The cable conduit in a robot's lower arm lies in an open channel and needs protection from falling blanks and curious hands.

Measured from the shoulder axis along the arm, with the elbow axis at x = 600:

- The arm's front has a step 2 mm deep from x = 128 to 496. The arm is about 102 mm wide at x = 150 and 96 mm at x = 480.
- M5 threads in the step: x = 198, 322 and 410, y = ±35.
- The 30 mm conduit lies on the middle line. Its top is 1 mm below the arm's front at x = 0, 11 mm below at x = 160 and 4 mm below at x = 441. From there it leaves the middle line: by x = 501 it stands 41 mm proud, at y = -16.
- The arm is stiff without this part.
- It comes off for cable work, so its edges are handled.
- Volume: 300 a year.

Since the arm needs no stiffness from it, the cover is a flat sheet of 5052, 2 mm thick, which fills the step and lies flush. It is 367 mm long, with 0.5 mm of play at each end, and its long sides follow the arm's outline 1 mm inside it.

Each end has a tapered notch with a round nose. The conduit needs the one at the elbow, where it rises out of the channel. At the shoulder it comes in high, but by x = 160 it lies 9 mm under the sheet; a straight end would clear it too, and cover 57 mm more of it. The noses end at x = 186 and x = 436, with radii of 23 and 24 mm, wider than the conduit's 15. Between them the conduit is covered.

The conduit's way out sets the size of the elbow notch. The conduit passes through the sheet's level at about x = 470, 8 mm off the middle line, so its side reaches y = -23. A nose of 19 mm radius about x = 460 would put the notch's edge there too. That would leave no gap, and the conduit would chafe as the elbow moves. Such a nose would be tight at its end too: at x = 441 the conduit lies within 2 mm of the sheet and is climbing. With a radius of 24 mm about the same point, the notch's edge lies at y = -28 beside the conduit, and the nose ends at x = 436. That gives about 5 mm of room at the side and 3 mm at the end.

Laser cutting gives this outline and the six 5.5 mm holes without a tool. The outer edges are rounded by 0.5 mm, because fitters lift the cover off by hand.

The model, in CadQuery:

```python
"""Arm cover."""

import math
import cadquery as cq


def polar(r, angle, centre=(0, 0)):
    return (centre[0] + r * math.cos(math.radians(angle)), centre[1] + r * math.sin(math.radians(angle)))


def grid(xs, ys):
    return [(x, y) for x in xs for y in ys]


ARM_L = 600
CLEAR = {3: 3.4, 4: 4.5, 5: 5.5, 6: 6.6, 8: 9, 10: 11, 14: 15.5}
SHEET = 2
EDGE_BREAK = 0.5  # cut edges that a hand meets are chamfered on the mill or brushed round, and small pieces are tumbled


def arm_outline(shoulder_r, lower, upper, elbow_r):
    return [(0, 0, shoulder_r), (lower[0], -lower[1], lower[2]), (upper[0], -upper[1], upper[2]), (ARM_L, 0, elbow_r), upper, lower]


ARM_RIM = arm_outline(100, (150, 181, -130), (480, 198, -150), 78)
COVER_FROM, COVER_TO, COVER_SCREWS = 128, 496, grid((198, 322, 410), (-35, 35))
COVER_NOTCHES = [[(0, 0, 83), (163, 0, 23)], [(ARM_L, 0, 64), (460, 0, 24)]]


def tangents(circles):
    """The straight from each circle of an outline to the next."""
    runs = []
    for (x0, y0, r0), (x1, y1, r1) in zip(circles, [*circles[1:], circles[0]]):
        out = math.degrees(math.atan2(y1 - y0, x1 - x0) - math.acos((r0 - r1) / math.hypot(x1 - x0, y1 - y0)))
        runs.append((polar(r0, out, (x0, y0)), polar(r1, out, (x1, y1))))
    return runs


def outline(circles, grow=0):
    runs = tangents([(x, y, r + grow) for x, y, r in circles])
    sketch = cq.Workplane("XY").moveTo(*runs[0][0])
    for (_, end), (onward, _) in zip(runs, [*runs[1:], runs[0]]):
        sketch = sketch.lineTo(*end).tangentArcPoint(onward, relative=False)
    return sketch.close()


cover = outline(ARM_RIM, grow=-1).extrude(SHEET).intersect(
    cq.Workplane("XY")
    .center((COVER_FROM + COVER_TO) / 2, 0)
    .rect(COVER_TO - COVER_FROM - 1, 160)
    .extrude(SHEET)
)
for notch in COVER_NOTCHES:
    cover = cover.cut(outline(notch).extrude(SHEET))

cover = (
    cover.faces("<Z or >Z").edges().fillet(EDGE_BREAK)
    .faces(">Z").workplane(origin=(0, 0, 0))
    .pushPoints(COVER_SCREWS)
    .hole(CLEAR[5])
)

result = cover
```
